Each wheel leg of a robotic mower turns on a hollow shaft in two ball bearings. This part holds them, the steering motor and a circuit board. Datum: steering axis, x toward the mower's corner, z from the ground.

- Bearings 25 x 37 x 7 at z 201 and 231 (lower faces); shaft seal 28 x 37 x 5 at z 195.
- Chassis: bosses at z 235 with M5 threads at (30, ±32) and (-8, ±46). Opening 43.6 mm wide from z 198, then 47 mm from z 203.5 to 207 for an O-ring 43 x 2.5.
- Motor below z 235, output at (-44, 0) with a 14 mm boss; M3 threads at (-58, -12), (-30, -12), (-58, 26), (-30, 26).
- Gear of 72 mm diameter above z 241. Its lug, ±8° wide at radius 21 to 25, foot z 238.6, must stop 152° either way from +x, at 7 N m.
- Board at z 266 on (-26, ±35), (-68, ±26).
- Wheel force: 69 N sideways at the ground.
- Damp; 4,000 yearly.

One PA6-GF30 moulding keeps bearings, motor and board in line. Nylon swells as it takes up moisture from the air, this grade by some 0.2%: a 37 mm seat grows by 0.07 mm, most of its 0.09 mm press. So the bearing seats are moulded with stock, and bored only after the moulding has been conditioned to that moisture, to 36.91 mm for a press fit.

The 69 N at the ground loads the lower bearing with 69 x 234.5 / 30 = 540 N. Over 37 x 7 mm that is 2.1 MPa on the nylon. A shoulder between the seats takes each outer ring from its own side.

A 3 mm shelf sits on the chassis bosses. From it a tapered nose goes down through the opening, and four ribs, 16 mm deep, tie the nose to the screws. Four fins keep the O-ring down in its seat. The shelf's rim rises 6 mm round the gear and stiffens the edge.

A raised sector, ±20° about -x, meets the gear's lug at 152°. It ends at z 240.8, just below the gear. Four posts carry the board above the gear.

The part in build123d (millimetres):

```python
"""Steering housing."""

import math
from functools import cache
from build123d import *

WALL = 3
PIN_DRAFT = 0.6
CORNER_R, ROOT_R = 1.3, 0.7  # inside the mouldings: between walls, and at the roots of ribs
DECK_Z = 198
DECK_TOP = DECK_Z + WALL
MODULE, GEAR_TEETH, PINION_TEETH = 1, 70, 18
PINION_X = -MODULE * (GEAR_TEETH + PINION_TEETH) / 2
NOSE_Z, SHELF_Z = 194, 235
SHELF_TOP = SHELF_Z + WALL
SHELF_SCREWS = [(x, s * y) for x, y in ((30, 32), (-8, 46)) for s in (-1, 1)]
STEER_BEARING = (25, 37, 7)  # 6805
STEER_BEARING_Z = (201, 231)
SEAT_PRESS = 0.045
GEARMOTOR_HOLES = [(s * 14, y) for y in (-12, 26) for s in (-1, 1)]
CORNER_BOARD_X = -53
CORNER_BOARD_Z = 266
CORNER_HOLES = [(x, s * y) for x, y in ((27, 35), (-15, 26)) for s in (-1, 1)]


def slope(degrees):
    return math.tan(math.radians(degrees))


def outline(points, plane=Plane.XY):
    """A polygon; a third number rounds that corner."""
    with BuildSketch(plane) as sketch:
        with BuildLine():
            Polyline(*(p[:2] for p in points), close=True)
        make_face()
        for p in points:
            if len(p) == 3:
                fillet(sketch.vertices().sort_by_distance((*p[:2], 0))[0], p[2])
    return sketch.sketch


def turned(points):
    """(r, z) points revolved about z."""
    with BuildPart() as part:
        revolve(outline(points, Plane.XZ), Axis.Z)
    return part.part


def drafted(sketch, z0, z1, angle):
    """A level sketch at z0, extruded to z1 and narrowing on the way by the angle."""
    pull = (0, 0, 1 if z1 > z0 else -1)
    with BuildPart() as part:
        extrude(sketch, abs(z1 - z0), dir=pull)
        if angle:
            draft([f for f in part.faces() if abs(f.normal_at().Z) < 0.5], Plane((0, 0, z0), z_dir=pull), angle)
    return part.part


def posts(points, d, z0, z1, angle=1.0):
    """Round bosses or cores: d across at z0, narrowing toward z1 by the draft."""
    post = turned([(0, z0), (d / 2, z0), (d / 2 - abs(z1 - z0) * slope(angle), z1), (0, z1)])
    return [Pos(*p) * post for p in points]


def rib(a, b, t, z0, z1, angle=0.7):
    """A rib from a to b: t thick at its root z0, drafted toward z1."""
    a, b = Vector(a), Vector(b)
    with BuildSketch(Plane((a + b) / 2 + Vector(0, 0, z0), x_dir=b - a, z_dir=(0, 0, 1))) as sketch:
        Rectangle((b - a).length, t)
    return drafted(sketch.sketch, z0, z1, angle)


def level(part, z):
    """The flat faces at one height."""
    return part.faces().filter_by(Plane.XY).filter_by_position(Axis.Z, z - 0.01, z + 0.01)


def rooted(solid, z, r=ROOT_R):
    """A rib or boss with a radius round its root at z; a thin foot sinks into the wall there."""
    root = level(solid, z)[0]
    with BuildPart() as part:
        add(solid)
        extrude(Face(root.outer_wire().offset_2d(r + 0.1)), 0.2, dir=root.normal_at())
        fillet(level(part, z)[0].inner_wires()[0].edges(), r)
    return part.part


CORNER_POSTS = [(CORNER_BOARD_X + x, y) for x, y in CORNER_HOLES]
STEER_MOTOR_SCREWS = [(PINION_X + x, y) for x, y in GEARMOTOR_HOLES]
STOP_R = (21, 25)
STOP_HALF = 20


def shelf_plan(grow, z):
    corners = [(42, 0), (42, 38), (-6, 58), (-76, 34)]
    with BuildSketch(Plane.XY.offset(z)) as sketch:
        add(outline([(x, -y, 9) for x, y in corners[:0:-1]] + [(x, y, 9) for x, y in corners[1:]]))
        if grow:
            offset(amount=grow, mode=Mode.REPLACE)
    return sketch.sketch


def sector(radii, half, z0, z1):
    """A lug on +x, drafted toward z1."""
    with BuildSketch(Plane.XY.offset(z0)) as sketch:
        Circle(radii[1])
        Circle(radii[0], mode=Mode.SUBTRACT)
        reach = 2 * radii[1]
        Polygon((0, 0), (reach, -reach * slope(half)), (reach, reach * slope(half)), align=None, mode=Mode.INTERSECT)
    return drafted(sketch.sketch, z0, z1, 1.5)


def seat_wall(bearing, mouth, floor, stock):
    """A bearing's seat from its lead-in to its shoulder; as moulded, it has stock and draft."""
    r, inward = bearing[1] / 2 - SEAT_PRESS, math.copysign(1, floor - mouth)
    return [(r + 0.5, mouth), (r - stock, mouth + inward * (0.5 + stock)), (r - stock * (1 + abs(floor - mouth) / 20), floor)]


@cache
def make_steering_housing(stock=0.0):
    shoulder, low, high = STEER_BEARING[1] / 2 - 1.2, STEER_BEARING_Z[0] + STEER_BEARING[2], STEER_BEARING_Z[1]
    with BuildPart() as part:
        loft([shelf_plan(0, SHELF_Z), shelf_plan(-0.2, SHELF_TOP + 6)], ruled=True)
        loft([shelf_plan(-2.6, SHELF_TOP), shelf_plan(-2.4, SHELF_TOP + 6)], ruled=True, mode=Mode.SUBTRACT)
        fillet(level(part, SHELF_TOP).edges(), CORNER_R)
        add(rooted(*posts([(0, 0)], 43.8, SHELF_Z, NOSE_Z, 0.6), SHELF_Z, CORNER_R))
        add([rooted(rib(Vector(p).normalized() * 20, Vector(p) - Vector(p).normalized() * 7, 2.4, SHELF_Z, SHELF_Z - 16), SHELF_Z) for p in SHELF_SCREWS])
        # Four fins keep the O-ring in the chassis
        add([rib(Vector(p).normalized() * 20, Vector(p).normalized() * 23.6, 2.4, SHELF_Z, DECK_TOP + 5.3) for p in SHELF_SCREWS])
        add([rooted(post, SHELF_TOP) for post in posts(CORNER_POSTS, 7.4, SHELF_TOP, CORNER_BOARD_Z)])
        add(Rot(0, 0, 180) * sector(STOP_R, STOP_HALF, SHELF_TOP, SHELF_TOP + 2.8))
        lower, upper = seat_wall(STEER_BEARING, NOSE_Z, low, stock), seat_wall(STEER_BEARING, SHELF_TOP, high, stock)
        add(turned([(0, NOSE_Z), *lower, (shoulder, low), (shoulder + 0.25, high), *reversed(upper), (0, SHELF_TOP)]), mode=Mode.SUBTRACT)
        add([hole for points, d in ((SHELF_SCREWS, 5.5), (STEER_MOTOR_SCREWS, 3.4), ([(PINION_X, 0)], 14.1)) for hole in posts(points, d, SHELF_Z, SHELF_TOP, 0)], mode=Mode.SUBTRACT)
        add(posts(CORNER_POSTS, 2.3, CORNER_BOARD_Z, CORNER_BOARD_Z - 9.5, PIN_DRAFT) + posts(CORNER_POSTS, 3, SHELF_Z, CORNER_BOARD_Z - 11.5), mode=Mode.SUBTRACT)
    return part.part


result = make_steering_housing()
```
